- Job: hold two steel yokes apart, along one edge, in a linear motor's magnet track.
- Datum: the yokes' outer edge at mid-length, on the lower yoke's inner face.
- Yokes: 143.6 mm long, set at 144 mm pitch. On a line 5 mm in from the edge, each has M3 clearance holes at x ±12, ±36 and ±60 for its own screws, and at 0 and ±48 for long screws that run through into the base.
- Magnets 5 mm thick on each yoke must face each other across 6 mm. Hold the yokes' spacing within 0.02 mm.
- The magnets pull the yokes together with roughly 0.5 kN, centred 27 mm from the datum edge.
- A moving coil blade comes to within 11 mm of that edge.
- The track can also be mounted by that edge, on M4 screws at x −54, −6 and 42, 8 mm above the lower yoke's inner face.
- Dry clean-room air; no loose rust.
- 600 a year.

Two 5 mm magnets and a 6 mm gap set the height at 16 mm. The blade sets the width: 10 mm leaves it 1 mm.

The pull tips each yoke about the spine's inner edge: 0.5 kN × 17 mm / 5 mm = 1.7 kN, shared by nine M3 screws at about 190 N each. Mounted by the edge, the track lacks the three long ones, and the other six take about 280 N each, still far below an M3's preload. Mild steel S235 gives sound M3 threads and expands with the yokes.

I mill it from bright bar, which needs little work at this section, and grind only the two faces that set the gap. Nickel plating keeps rust off.

- Length: 143.6 mm, like the yokes, so 0.4 mm stays free between sections.
- Six M3 threads in each ground face. The holes are drilled 8.5 mm from both sides and meet.
- Three 3.4 mm holes run through for the long screws.
- Three M4 threads in the outer edge.

The model, in FreeCAD:

```python
"""Spine."""

import FreeCAD as App
import Part
from FreeCAD import Vector

UP = Vector(0, 0, 1)
DOWN = Vector(0, 0, -1)
NEAR = Vector(0, -1, 0)

# ISO threads
M3_D, M3_PITCH, M3_CLEARANCE = 3, 0.5, 3.4
M4_D, M4_PITCH = 4, 0.7
SECTION_L = 144
SECTION_GAP = 0.4
SPINE_W = 10
SPINE_H = 16
GROUP_PITCH, GROUP_SPREAD = 48, 12


def row(count, pitch, middle=0):
    return [middle + (i - (count - 1) / 2) * pitch for i in range(count)]


def drill(part, face, mouths, d, depth):
    """Cuts like holes in one face, given by its outward normal."""
    return part.cut([Part.makeCylinder(d / 2, depth, mouth, -face) for mouth in mouths])


GROUP_X = row(3, GROUP_PITCH)
YOKE_SCREW_X = [x for group in GROUP_X for x in row(2, 2 * GROUP_SPREAD, group)]

length = SECTION_L - SECTION_GAP
spine = Part.makeBox(length, SPINE_W, SPINE_H, Vector(-length / 2, 0, 0))

# track screws
mouths = [Vector(x, SPINE_W / 2, SPINE_H) for x in GROUP_X]
spine = drill(spine, UP, mouths, M3_CLEARANCE, SPINE_H)

# upper and lower yoke: the tapping holes meet, so one bore serves both threads
upper = [Vector(x, SPINE_W / 2, SPINE_H) for x in YOKE_SCREW_X]
lower = [Vector(x, SPINE_W / 2, 0) for x in YOKE_SCREW_X]
spine = drill(spine, UP, upper, M3_D - M3_PITCH, SPINE_H)
spine = drill(spine, UP, upper, M3_D, 6.5)
spine = drill(spine, DOWN, lower, M3_D, 6.5)

# edge mounting
mouths = [Vector(x, 0, SPINE_H / 2) for x in row(3, GROUP_PITCH, -GROUP_SPREAD / 2)]
spine = drill(spine, NEAR, mouths, M4_D - M4_PITCH, 5.5 + 3 * M4_PITCH)
spine = drill(spine, NEAR, mouths, M4_D, 5.5)

result = spine
Part.show(result)
```
